- Holds two fingers that lift a 200 mm wafer by its rim, outside a turning chuck.
- Datum: chuck axis; x along the lift arm, z up from the arm's top face.
- Arm: 8 mm thick, centred on y 0, its top face from x 110 to 121, with an M3 thread at x 116.
- Fingers: plates 3 mm thick, standing radially, 23.5° either side of the arm and outside the carrier. Each is held by one M2.5 screw on a radius of 116 mm at z 2.5, and reaches from z −1 to 6.
- The chuck's blocks sweep a radius of 107 mm.
- A wall stands at x 115 from y 51 on.
- Load: half of a 53 g wafer, lifted at 20 mm/s.
- The fingers must not turn about the arm's screw.
- Two per machine, 80 a year.

A straight bar between the two finger screws would cross the arm at x = 116 × cos 23.5° = 106 mm, inside the sweep of the blocks. The carrier is therefore an arc about the chuck's axis, from radius 110 to 122 mm. Its rear corner ends at x 112, clear of the wall.

The load is a fraction of a newton, so place matters more than strength. Milled 6061, 7 mm thick, gives the end faces the same height as the fingers.

A keyway 8.05 mm wide and 1 mm deep sits over the arm and stops the carrier from turning, so one countersunk M3 screw is enough. The ends widen inward to radius 108 mm, which backs each finger over 14 mm. An M2.5 thread, 6.5 mm deep, enters each end face. The part is symmetrical and fits either arm.

CAD program (FreeCAD, mm):

```python
"""Lift carrier. An arc about the chuck's axis, keyed on the arm's end.

The origin lies 116 out from that axis, on the carrier's underside, 1 below the arm's top face.
"""

import math

import FreeCAD as App
import Part
from FreeCAD import Vector

PITCH = {2: 0.4, 2.5: 0.45, 3: 0.5, 4: 0.7, 5: 0.8, 6: 1}
CLEAR = {2: 2.4, 2.5: 2.9, 3: 3.4, 4: 4.5, 5: 5.5, 6: 6.6, 8: 9}
SINK = 2.24  # an ISO 10642 head, in diameters
ARM_T = 8
CARRIER_IN, CARRIER_OUT, CARRIER_ANGLE = 110, 122, 23.5
CARRIER_FLARE, CARRIER_FLARE_ANGLE = 108, 19.5  # its ends widen inward
CARRIER_MID = (CARRIER_IN + CARRIER_OUT) / 2
CARRIER_T = 7
CARRIER_KEY = 1
CARRIER_KEYWAY = ARM_T + 0.05
Y = Vector(0, 1, 0)
Z = Vector(0, 0, 1)


def tapped(size, depth, point, way):
    """A blind thread, with its core hole two pitches deeper."""
    return [
        Part.makeCylinder(size / 2, depth, point, way),
        Part.makeCylinder((size - PITCH[size]) / 2, depth + 2 * PITCH[size], point, way),
    ]


def countersunk(size, depth, point, way):
    sink = SINK * size / 2
    return [
        Part.makeCylinder(CLEAR[size] / 2, depth, point, way),
        Part.makeCone(sink, 0, sink, point, way),
    ]


def finger_screw(end, out):
    """On a carrier's end face, or so far out from it: the point and the way in."""
    turn = App.Rotation(Z, end * CARRIER_ANGLE)
    point = turn.multVec(Vector(CARRIER_MID, end * out, CARRIER_T / 2))
    return point, turn.multVec(Vector(0, -end, 0))


def at(radius, angle):
    a = math.radians(angle)
    return Vector(radius * math.cos(a) - CARRIER_MID, radius * math.sin(a), 0)


def arc(radius, angle):
    return Part.Arc(at(radius, -angle), at(radius, 0), at(radius, angle)).toShape()


def flared_end(end):
    return [
        at(CARRIER_OUT, end * CARRIER_ANGLE),
        at(CARRIER_FLARE, end * CARRIER_ANGLE),
        at(CARRIER_IN, end * CARRIER_FLARE_ANGLE),
    ]


outline = Part.Wire([
    arc(CARRIER_OUT, CARRIER_ANGLE),
    *Part.makePolygon(flared_end(1)).Edges,
    arc(CARRIER_IN, CARRIER_FLARE_ANGLE),
    *Part.makePolygon(flared_end(-1)[::-1]).Edges,
])
carrier = Part.Face(outline).extrude(Z * CARRIER_T)
carrier = carrier.cut(Part.makeBox(20, CARRIER_KEYWAY, CARRIER_KEY, Vector(-10, -CARRIER_KEYWAY / 2, 0)))

for tool in countersunk(3, CARRIER_T + 1, Vector(0, 0, CARRIER_T), Vector(0, 0, -1)):
    carrier = carrier.cut(tool)
for end in (-1, 1):
    point, way = finger_screw(end, 0)
    for tool in tapped(2.5, 6.5, point - Vector(CARRIER_MID, 0, 0), way):
        carrier = carrier.cut(tool)

result = carrier
Part.show(result)
```
